This part joins the forearm of a 500 kg robot arm to its tilting hand and houses the hand's bevel gears in oil. From the point where the roll axis X (forward) crosses the tilt axis Y, it meets:
- a roll reducer at x = -290, with a 110 mm recess 6 deep and 24 M10 threads on a 192 mm circle, in three groups of eight;
- a tilt reducer at y = 66, with a 90 mm spigot 8 long, twelve M12 screws on a 130 mm circle and two 12 mm pins on a 128 mm circle;
- a 60 mm sleeve, 20 mm deep, at y = -66;
- bearings of 65 mm at x = -289 to -282, and of 90 mm at x = -58 to -45 and y = 45 to 58;
- a 90 mm cap at x = 44 to 56;
- two 8 mm gauge pins, which set the axes to zero: for the roll at x = -277, from +Z, and for the tilt at x = -162, from +Y.

The hand tilts 121° each way onto two 25 mm buffer plugs at x = -150, which stand out 5.5 mm and meet its cone. The cone's rim, of 118 mm radius, lies 154 mm ahead of the tilt axis. The hand's boss, of 42 mm radius, circles 128 mm from the tilt axis. The peak moment is 8 kN m; 1,000 are needed a year.

The body must be hollow for shafts and gears, stiff, and slim enough for the hand to fold back past it. I cast it in ductile iron with a sand core, then mill it from four sides so that the crossing bores are true.

The folding hand sets the waist. At 121° the boss's edge is 128 × sin 121° - 42 = 67.7 mm from the roll axis, so a 65 mm radius leaves 2.7 mm. That is little for two cast faces and a squeezed buffer, so the gap must be gauged. The hand's cone sets where the neck's flare may start. At 121° the rim of the cone is 154 × sin 121° + 118 × cos 121° = 71.2 mm from the roll axis, at x = -180. With a flare from x = -165 the neck's radius there would be 68.6 mm: only 0.8° further, with the plug squeezed by less than 2 mm, iron would strike iron. So the flare starts at x = -180, and its blend has a radius of 66.5 mm under the rim; the plug can then give 3.4 mm, 1.4° past the stop, before iron meets iron. The head has an 80 mm radius, 6 mm inside the boss's path.

The neck's bore is 46 mm in radius. The weakest section lies at the two buffer seats, 8 mm deep, where about 139 cm³ of section modulus remains: 8 kN m gives some 58 MPa, before the notch effect. A drill's point would run 7.5 mm deeper than the seat, which would leave 3 mm of cast wall over the oil and a hollow under the plug. So the seats are milled flat, which leaves about 8.5 mm at their rear edge, where the bore widens.

A 26 mm flange takes the 24 neck screws, with a turned seat under their heads. A spigot 5 mm long centres the body in the reducer's 6 mm recess, so the faces meet first.

Here is the model, in build123d:

```python
"""Wrist body. A4 is the roll axis, A5 the tilt axis, and A6 turns the tool."""

import math
from dataclasses import dataclass
from functools import cache
from build123d import *

STOCK = 3       # on the machined faces of castings
DRAFT = 1.5
LEAD = 0.8      # chamfer at the mouth of a seat
SLIP = 0.06     # off a spigot
PITCH = {3: 0.5, 4: 0.7, 5: 0.8, 6: 1, 8: 1.25, 10: 1.5, 12: 1.75, 16: 2, 24: 3}
CLEAR = {3: 3.4, 4: 4.5, 5: 5.5, 6: 6.6, 8: 9, 10: 11, 12: 13.5, 16: 17.5, 24: 26}


def on_x(x, y=0, z=0, way=1):
    return Plane((x, y, z), x_dir=(0, 1, 0), z_dir=(way, 0, 0))


def on_y(y, x=0, z=0, way=1):
    return Plane((x, y, z), x_dir=(1, 0, 0), z_dir=(0, way, 0))


def on_z(z, x=0, y=0, way=1):
    return Plane((x, y, z), x_dir=(1, 0, 0), z_dir=(0, 0, way))


def polar(r, angle):
    return r * math.cos(math.radians(angle)), r * math.sin(math.radians(angle))


def ring_of(r, angles):
    return [polar(r, a) for a in angles]


def evenly(count, first=0):
    return [first + 360 * k / count for k in range(count)]


def grouped(middles, count, step):
    return [m + step * (k - (count - 1) / 2) for m in middles for k in range(count)]


def corners(u, v):
    return [(u, v), (-u, v), (-u, -v), (u, -v)]


def turned(profile, plane=Plane.XY, mode=Mode.ADD, blend=0):
    """Revolves a half section of (radius, height) points about the plane's normal; a third number rounds that corner."""
    with BuildSketch(Plane(plane.origin, plane.x_dir, -plane.y_dir)) as half:
        outline(profile, blend)
    return revolve(half.sketch, Axis(plane.origin, plane.z_dir), mode=mode)


def outline(points, blend=0):
    """A polygon in the open sketch; a third number, or blend, rounds a corner."""
    flat = [p[:2] for p in points]
    turning = sum(a[0] * b[1] - b[0] * a[1] for a, b in zip(flat, flat[1:] + flat[:1]))
    Polygon(*(flat if turning > 0 else flat[::-1]), align=None)
    for p in points:
        if radius := (p[2] if len(p) > 2 else blend):
            fillet(vertices().sort_by_distance((*p[:2], 0))[0], radius)


def prism(points, plane, height, blend=0, taper=0, mode=Mode.ADD):
    with BuildSketch(plane) as plan:
        outline(points, blend)
    return extrude(plan.sketch, height, dir=plane.z_dir, taper=taper, mode=mode)


def boss(d, plane, height, taper=0, mode=Mode.ADD):
    top = d / 2 - height * math.tan(math.radians(taper))
    return turned([(0, 0), (d / 2, 0), (top, height), (0, height)], plane, mode)


@dataclass
class Holes:
    """A pattern drilled into face, whose normal points out of the metal. Tapped: d and depth are the thread's."""
    face: Plane
    at: list
    d: float
    depth: float
    tapped: bool = False
    through: bool = False
    pitch: float = 0
    spot: float = 0     # a flat-bottomed counterbore of this diameter ends on the face
    above: float = 0    # and begins this far above it
    reamed: bool = False
    deep: float = 0     # the core hole runs on to this depth
    far: bool = False   # drilled from the other side
    point: float = 140  # angle of the drill's point

    @property
    def lead(self):
        return self.pitch or PITCH[self.d]

    @property
    def drill(self):
        return round(self.d - self.lead, 2) if self.tapped else self.d

    @property
    def drilled(self):
        return self.deep or self.depth + (3 * self.lead if self.tapped and not self.through else 0)

    def places(self):
        return [self.face.location * Pos(*p) for p in self.at]

    def cutters(self):
        r, core = self.d / 2, self.drill / 2
        side = [(self.spot / 2, self.above), (self.spot / 2, 0), (r, 0)] if self.spot else [(r, self.above)]
        side += [(r, -self.depth)]
        if self.drilled > self.depth:
            side += [(core, -self.depth), (core, -self.drilled)]
        tip = 0 if self.through else core / math.tan(math.radians(self.point / 2))
        return [(0, self.above), *side, (0, -self.drilled - tip)], self.places()

    def threads(self):
        return [{"male": False, "d": self.d, "pitch": self.lead, "from": list(p.position), "to": list((p * Pos(0, 0, -self.depth)).position)} for p in self.places()]


@dataclass
class Seat:
    """A round face or bore, cut from height down to floor; core is the diameter that is open already."""
    floor: Plane
    d: float
    height: float = STOCK + 1
    core: float = 0
    fit: bool = False  # a close bore, with a lead-in at its mouth

    def cutters(self):
        r, h = self.d / 2, self.height
        mouth = [(r, h - LEAD), (r + LEAD, h)] if self.fit else [(r, h)]
        return [(0, 0), (r, 0), *mouth, (0, h)], [self.floor.location]


@dataclass
class Ring:
    """A flat ring that is cut from height down to floor, round a collar or spigot that is left standing."""
    floor: Plane
    inner: float
    d: float
    height: float
    spigot: bool = False  # it has a lead-in

    def cutters(self):
        r, h = self.inner / 2, self.height
        return [(r, 0), (self.d / 2, 0), (self.d / 2, h), *([(r - LEAD, h), (r, h - LEAD)] if self.spigot else [(r, h)])], [self.floor.location]


@dataclass
class Flat:
    """A rectangle about the origin of floor that is faced off."""
    floor: Plane
    width: float
    length: float
    height: float = STOCK + 1
    corner: float = 11


def machine(features):
    """Cuts a list of faces, seats and holes from the open part."""
    tools = []
    for feature in features.values():
        with BuildPart(mode=Mode.PRIVATE) as cutter:
            if isinstance(feature, Flat):
                prism(corners(feature.width / 2, feature.length / 2), Plane.XY, feature.height, feature.corner)
                places = [feature.floor.location]
            else:
                profile, places = feature.cutters()
                turned(profile)
        tools += [cutter.part.solid().moved(place) for place in places]
    add(tools, mode=Mode.SUBTRACT)


@dataclass(eq=False)
class Reducer:
    """A two-stage cycloidal reducer: the carrier's face is z = 0 and the unit stands on +Z."""
    kind: str
    ratio: float
    rating: float   # N m: the mean over a working cycle that gives its life; it bears 2.5 times as much in speeding up and holding
    case: list      # its outside, (radius, height)
    carrier: float  # radius
    plate: float    # thickness of the carrier's output plate
    length: float
    spigot: tuple   # diameter, length (negative: a recess)
    bore: float
    cranks: int
    case_holes: dict
    carrier_holes: Holes
    input: list     # half section of the input shaft
    ring: float     # radius of the O-ring in the carrier's face
    covered: bool = False  # a bridge across the back of the case keeps the input gear
    dowels: tuple = ()
    oil_way: tuple = ()    # place and diameter of a hole through the carrier and the discs
    rollers: float = 0     # height of the main bearings' section, if they have taper rollers in place of balls

    @property
    def name(self):
        return f"{self.kind} {self.ratio}:1, {self.rating / 1000:g} kN m, with {'taper roller ' * bool(self.rollers)}main bearings"

    @property
    def case_ring(self):
        """Radius and height of the case's O-ring: round its spigot."""
        return (self.race + 8, self.length - CORD_ROOM + CORD / 2) if "cap" in self.case_holes else (self.case[-2][0] - CORD_ROOM + CORD / 2, self.case[-3][1] + 7)

    @property
    def race(self):
        return self.carrier + (self.rollers or round(self.carrier / 13))

    @property
    def back(self):
        return self.length - self.plate

    @property
    def crank_r(self):
        return (self.carrier + self.bore / 2) / 2

    @property
    def crank_d(self):
        return round((self.carrier - self.bore / 2) * 0.34)

    def track(self, z, play=0):
        """The inner raceway of the main bearing that stands on z: it is ground into the carrier."""
        r, wide = self.carrier + play, self.plate - REDUCER_NOSE
        return [(r, z + 0.3 * wide + play), (r - 1.5, z + 0.3 * wide + play), (r - 1.5, z + 0.7 * wide - play), (r, z + 0.7 * wide - play)]

    def posts(self, grow=0):
        """The carrier's posts, which pass through windows in the discs."""
        span = 360 / self.cranks / 2 - (42 if self.cranks == 2 else 36)
        with BuildSketch(mode=Mode.PRIVATE) as posts:
            for middle in evenly(self.cranks, 180 / self.cranks):
                SlotArc(Edge.make_circle(self.crank_r, start_angle=middle - span, end_angle=middle + span), self.crank_d + grow)
        return posts.sketch


CORD = 3
CORD_ROOM = 2.4
DOWEL = (12, 24, 10)  # diameter, length, and what stands out
REDUCER_NOSE = 13


def captive(bore, plate, length):
    """The side of an input shaft whose collar runs between the carrier's two plates."""
    r = bore / 2
    return [(r - 0.1, 8), (r - 0.1, plate + 0.1), (r + 1.8, plate + 0.1), (r + 1.8, length - plate - 0.1), (r - 0.1, length - plate - 0.1)]


ZERO_PIN = 8
ZERO_BUSH = (12, 13)


def bush_seat(face, deep):
    return Holes(face, [(0, 0)], ZERO_BUSH[0], deep, through=True, reamed=True)


def datum_hole(face, above=0):
    return Holes(face, [(0, 0)], ZERO_PIN, 9, reamed=True, above=above)


WRIST_GEAR_WIDE = 18
CASE_SCREWS = ring_of(133, grouped((71, 109), 3, 9.5) + grouped((213, -33), 9, 9.5))
A4_FACE_X, A4_FLANGE = -290, (52, 92)
NECK_GROUPS = (30, 150, 270)
NECK_SCREWS = ring_of(96, grouped(NECK_GROUPS, 8, 12.5))
GEAR_PLANES = (-446, -467, -494)  # rear faces of the A4, A5 and A6 wheels
HOLLOW_D = 50
A4_EAR_R, A4_ZERO = 131, 13  # the zeroing bush stands so far in front of the A4 face
A4_REDUCER = Reducer("hollow cycloidal reducer", 81, 3200,
                     [(117, 2), (120, 5), (120, A4_FLANGE[0]), (142, A4_FLANGE[0]), (144, A4_FLANGE[0] + 3), (148, A4_FLANGE[1]), (120 - SLIP / 2, A4_FLANGE[1]), (120 - SLIP / 2, 107), (119, 108)],
                     106, 30, 108, (110, -6), 72, 3, {"case": Holes(on_z(A4_FLANGE[0], way=-1), CASE_SCREWS, CLEAR[10], A4_FLANGE[1] - A4_FLANGE[0], through=True),
                                                      "bush": bush_seat(on_y(-A4_EAR_R, 0, -A4_ZERO, -1), 18)},
                     Holes(on_z(0, way=-1), NECK_SCREWS, 10, 20, tapped=True),
                     [(27, 8), *captive(72, 30, 108), (35.9, A4_FACE_X - GEAR_PLANES[0] - WRIST_GEAR_WIDE), (35, A4_FACE_X - GEAR_PLANES[0] - WRIST_GEAR_WIDE), (35, A4_FACE_X - GEAR_PLANES[0]), (27, A4_FACE_X - GEAR_PLANES[0])], ring=70)
HEAD_HALF, WRIST_HEAD_R, HEAD_FRONT = 66, 80, 56
BIG_BEVEL = (32, 14, 58)
HUB_BEARING = (65, 90, 13)
TAIL_BEARING = (HOLLOW_D, 65, 7)
SLEEVE_D = 60
A5_CARRIER_SCREWS = ring_of(65, grouped((90, 270), 6, 17))  # 75 kN each: friction of 0.15 carries 8.7 kN m, against a peak of 8
A5_DOWELS = ring_of(64, (158, 202))
TAIL_BEARING_X = A4_FACE_X + 1
NECK_FLANGE, NECK_SEAT = 26, (175, 216)  # the screws' heads bear between these diameters
NECK_SPIGOT, WAIST_R = 5, 65
A5_BUFFER = (25, 13.5)
A5_BUFFER_X = -150
A5_BUFFER_SUNK = 8
A5_ZERO_X = -162
WRIST_BODY_CUTS = {
    "end of the spigot": Seat(on_x(A4_FACE_X - NECK_SPIGOT, way=-1), A4_REDUCER.spigot[0] + 10, core=56),
    "A4 face": Ring(on_x(A4_FACE_X, way=-1), A4_REDUCER.spigot[0] - SLIP, 224, NECK_SPIGOT, spigot=True),
    "seat of the rear bearing": Seat(on_x(TAIL_BEARING_X + TAIL_BEARING[2], way=-1), TAIL_BEARING[1], TAIL_BEARING[2] + 1 + NECK_SPIGOT, 56, fit=True),
    "front face": Flat(on_x(HEAD_FRONT), 150, 140),
    "bore of the bevel gears": Seat(on_x(-BIG_BEVEL[2]), HUB_BEARING[1], HEAD_FRONT + BIG_BEVEL[2], 76, fit=True),
    "screw holes": Holes(on_x(A4_FACE_X + NECK_FLANGE), NECK_SCREWS, CLEAR[10], NECK_FLANGE, through=True, far=True),
    "A5 face": Seat(on_y(HEAD_HALF), 2 * WRIST_HEAD_R + 8, core=84),
    "seat of the A5 bevel's bearing": Seat(on_y(0), HUB_BEARING[1], HEAD_HALF, 84, fit=True),
    "A5 threads": Holes(on_y(HEAD_HALF), A5_CARRIER_SCREWS, 12, 24, tapped=True),
    "A5 dowel holes": Holes(on_y(HEAD_HALF), A5_DOWELS, DOWEL[0], DOWEL[1] - DOWEL[2], reamed=True),
    "sleeve face": Seat(on_y(-HEAD_HALF, way=-1), 2 * WRIST_HEAD_R + 8, core=54),
    "sleeve bore": Seat(on_y(-30, way=-1), SLEEVE_D, HEAD_HALF - 30, 54, fit=True),
}
WRIST_BODY_JIG = {
    **{f"buffer seat {k + 1}": Holes(on_z(s * WAIST_R, A5_BUFFER_X, 0, s), [(0, 0)], A5_BUFFER[0], A5_BUFFER_SUNK, above=2, point=180) for k, s in enumerate((1, -1))},  # milled flat, to keep the wall over the oil
    "A4 datum": datum_hole(on_z(107, A4_FACE_X + A4_ZERO), 2),
    "A5 datum": datum_hole(on_y(WAIST_R, A5_ZERO_X), 2),
}


@cache
def wrist_body_casting():
    with BuildPart() as body:
        turned([(0, A4_FACE_X - STOCK), (NECK_SEAT[1] / 2, A4_FACE_X - STOCK), (107, A4_FACE_X + NECK_FLANGE + 2), (82, A4_FACE_X + NECK_FLANGE + 2, 5), (79, -225, 80), (WAIST_R, -180, 120), (WAIST_R, -20), (0, -20)], on_x(0))  # the flare starts at -180, to clear the folded hand's cone
        boss(A4_REDUCER.spigot[0] + 2 * STOCK, on_x(A4_FACE_X, way=-1), NECK_SPIGOT + STOCK, DRAFT)
        with BuildSketch(on_y(-HEAD_HALF - STOCK)):
            Circle(WRIST_HEAD_R)
            with Locations((HEAD_FRONT + STOCK + 50, 0)):
                Rectangle(100, 200, mode=Mode.SUBTRACT)
        extrude(amount=2 * (HEAD_HALF + STOCK))
        turned([(0, -300), (29, -300), (29, -268, 6), (62, -256, 10), (60, -225, 60), (46, -150, 100), (46, -90, 10), (39, -80), (39, -BIG_BEVEL[2] + STOCK), (42, -BIG_BEVEL[2] + STOCK), (42, 70), (0, 70)], on_x(0), Mode.SUBTRACT)
        turned([(0, -80), (27, -80), (27, 3), (41.5, 3), (41.5, 80), (0, 80)], on_y(0), Mode.SUBTRACT)
    return body.part


with BuildPart() as body:
    add(wrist_body_casting())
    turned([(r / 2, A4_FACE_X + NECK_FLANGE + x) for r, x in ((NECK_SEAT[0], 0), (NECK_SEAT[1], 0), (NECK_SEAT[1], 4), (NECK_SEAT[0], 4))], on_x(0), Mode.SUBTRACT)
    machine(WRIST_BODY_CUTS | WRIST_BODY_JIG)

result = body.part
```
